On top of a globe-shaped drinks cart sits a small ornament that also works as a nut: it clamps the spindle of the lid in a wooden hoop. People will take hold of it to lift the lid.

What it must suit:
- a flat seat on the hoop's edge, 15 mm wide and 21 long, with a 10 mm hole in the middle;
- an M6 stud that stands 8 mm above the seat;
- a hand that pulls with 30 N, upwards or sideways;
- a limit of 45 mm above the seat, from the cart's greatest height;
- the look of old brass fittings.

1,500 are needed each year, for use indoors.

Small, round, visible and threaded: this is a bar-turning job, and free-cutting brass C360 has the right colour under a darkened lacquer.

The base is 18 mm across, so it covers the 10 mm hole and the full width of the seat. The thread is 9.5 mm deep for a stud of 8, so the base clamps before the stud reaches the end. A 5 mm drilling runs on to 12.5 mm to give the tap room.

Above the base the outline draws in to a neck of 9 mm, level with the end of the thread, with 2 mm of wall left round the drilling. A sideways pull of 30 N, 35 mm higher, gives only about 16 MPa there. Then come an urn 19 mm across, a hollow taper to 7 mm and an 11 mm ball. Fingers hook under the urn or the ball to lift. The whole is 45 mm high.

The model, in CadQuery:

```python
"""Finial."""

import cadquery as cq

FINIAL_TAP, FINIAL_DRILL = 9.5, 12.5
FINIAL = [(0, 9), (1, 9, 0), (5.5, 8.5, -3), (7.5, 8.5, 2), (8.5, 5.5, 0), (11.5, 5, -2), (14.5, 5, 2.1), (17.5, 5, 0),
          (17.5, 8.5, 0), (22.5, 8.5, 3.4), (35.5, 3.5, -20), (45, 0, 5.4)]


def turned(rows):
    """The solid of a turned outline, about z."""
    z0, r0 = rows[0][:2]
    profile = cq.Workplane("XZ").moveTo(0, z0).lineTo(r0, z0)
    for z, r, radius in rows[1:]:
        profile = profile.radiusArc((r, z), -radius) if radius else profile.lineTo(r, z)
    return profile.close().revolve(360, (0, 0, 0), (0, 1, 0))


def drilled(d, depth):
    """A blind hole that ends in the drill's point."""
    return turned([(0, d / 2), (depth, d / 2, 0), (depth + 0.3 * d, 0, 0)])


finial = (
    turned(FINIAL)
    .cut(drilled(5, FINIAL_DRILL))
    .cut(cq.Workplane("XY").circle(6 / 2).extrude(FINIAL_TAP))
)

result = finial
```
